This piece carries a welding robot between two steel plates. The lower plate is 460 mm square and its top face lies 20 mm above the floor. The upper plate is 400 mm square and its underside lies 618 mm above the floor. Both are welded to the column all round, so it must leave room for a fillet on each. Two 12 mm dowel holes go right through the upper plate, at x = -95 and y = ±135 mm from the column's axis, and four M16 holes at the corners of a 260 mm square.

Stretched out, the robot puts a steady 730 N m on it, and that moment swings round as the arm turns. A crash into a hard stop gives 10 kN m once in a while. The torch works up to 2 m from the column's axis and should not shift by more than 0.1 mm through the column's bending. Yearly need: 300, at the lowest cost that does the job.

Stiffness sets the section, not strength. A square tube of 250 × 8 has a second moment of about 7.3 × 10⁷ mm⁴. Under 730 N m its 598 mm length tilts by 730,000 × 598 / (210,000 × 7.3 × 10⁷) = 0.028 mrad, which is 0.06 mm at 2 m. A 150 × 8 tube would be five times softer and miss the limit.

In a crash, 10 kN m gives at most about 23 MPa, when it acts across the corners.

Square hollow section in S235 is stock, welds without preheating and needs one operation: two square saw cuts, 598 mm apart. Its sides stand 75 mm inside the upper plate's edge and 105 mm inside the lower one's, so the torch reaches both fillets. The corners keep the tube's own 16 mm radius, and the weld runs round them without a stop. In the upper plate the dowel holes begin 4 mm from the column's sides, and the M16 holes 5.7 mm from its corners. A fillet with 5 mm legs reaches 1 mm over the dowel holes and ends 0.7 mm from the M16 holes, so all six must be drilled, and reamed or tapped, after welding; the dowel holes then only nick its toe.

The part in FreeCAD (millimetres):

```python
"""Pedestal column. Its lower end is at z = 0, on the lower plate's top face, 20 mm above the floor."""

import FreeCAD as App
import Part
from FreeCAD import Vector

COLUMN, COLUMN_WALL, COLUMN_R = 250, 8, 16
PEDESTAL_H = 640
PLATE_T = 20
TOP_PLATE_T = 22
COLUMN_H = PEDESTAL_H - PLATE_T - TOP_PLATE_T


def square_bar(side, r, height):
    """A square bar centred on the z axis, with its four upright edges rounded by r."""
    bar = Part.makeBox(side, side, height, Vector(-side / 2, -side / 2, 0))
    upright = [e for e in bar.Edges if e.BoundBox.ZLength > height / 2]
    return bar.makeFillet(r, upright)


column = square_bar(COLUMN, COLUMN_R, COLUMN_H)
bore = square_bar(COLUMN - 2 * COLUMN_WALL, COLUMN_R - COLUMN_WALL, COLUMN_H)

result = column.cut(bore)
Part.show(result)
```
